Drivers read the state of a wall-mounted car charger from a lit bar, in sunlight and at night. The lamps sit on a circuit board inside. The part wanted here brings their light to the outside and closes the hole it passes through.

All depths are from the inner face of the housing's front, at the middle of the hole.

- Front: 2.5 mm polycarbonate, with a round-ended slot of 38.2 × 6.7 mm. The inner face is flat and free for 5 mm round it, but for a closed groove for adhesive, 1.5 mm wide and 0.4 mm deep, that starts 0.65 mm from the slot's edge.
- Outer cover: a slot of 38.6 × 7.1 mm in line with the first. Its surface lies 8 mm forward, and nothing may stand proud of it.
- Circuit board: its face lies 7.9 mm back.
- The bar should look evenly lit, without bright points.
- Outdoors: sun, water jets (IP65), knocks (IK10), −25 to +50 °C.
- Quantity: 30,000 a year.

Separate lamps have to look like one bar, so the material itself must scatter light. A diffusing polycarbonate does that, withstands knocks and bonds to the polycarbonate front. It is injection moulded.

The bar is 38 × 6.5 mm, 0.1 mm clear of the front's slot all round, and narrows forward by 1° a side for release. It stands 7.5 mm forward of the inner face. That brings it through the cover yet leaves it 0.5 mm below the surface, so a flat object strikes the cover first.

A solid bar 6.5 mm thick would cool slowly and sink on the face people look at. It is therefore cored from behind, to 2 mm at the front and about 1.7 mm at the sides.

A flange 3 mm wide runs round the back and gives a closed path for adhesive, which both holds the guide and keeps water out. At 1.8 mm thick it leaves 6.1 mm to the board, for the lamps and for their light to spread.

The model, in build123d:

```python
"""Light guide.

X runs along the bar, Y up, Z forward. The brief's datum, the middle of the hole
at the front's inner face, lies at (0, 116, 105.5).
"""

from build123d import *

WALL = 2.5
FRONT = 108
PLATEAU = 113.5
LIGHT_Y = 116
LIGHT_W = 38
LIGHT_H = 6.5
LIGHT_FLANGE = 3
CUT = Mode.SUBTRACT


def pad(outline, z0, z1, draft=0, mode=Mode.ADD):
    """An outline at z0, raised to z1 with draft."""
    with BuildPart() as part:
        with BuildSketch(Plane.XY.offset(z0)):
            add(outline)
        extrude(amount=z1 - z0, taper=draft)
    add(part.part, mode=mode)


def light_bar(more=0):
    with BuildSketch() as outline:
        with Locations((0, LIGHT_Y)):
            SlotOverall(LIGHT_W + 2 * more, LIGHT_H + 2 * more)
    return outline.sketch


back = FRONT - WALL - 1.8
with BuildPart() as guide:
    pad(light_bar(LIGHT_FLANGE), back, FRONT - WALL)  # bonding flange
    pad(light_bar(), FRONT - WALL, PLATEAU - 0.5, 1)
    fillet(guide.edges().group_by(Axis.Z)[-1], 0.8)
    pad(light_bar(-1.7), back, PLATEAU - 2.5, 1, CUT)

result = guide.part
```
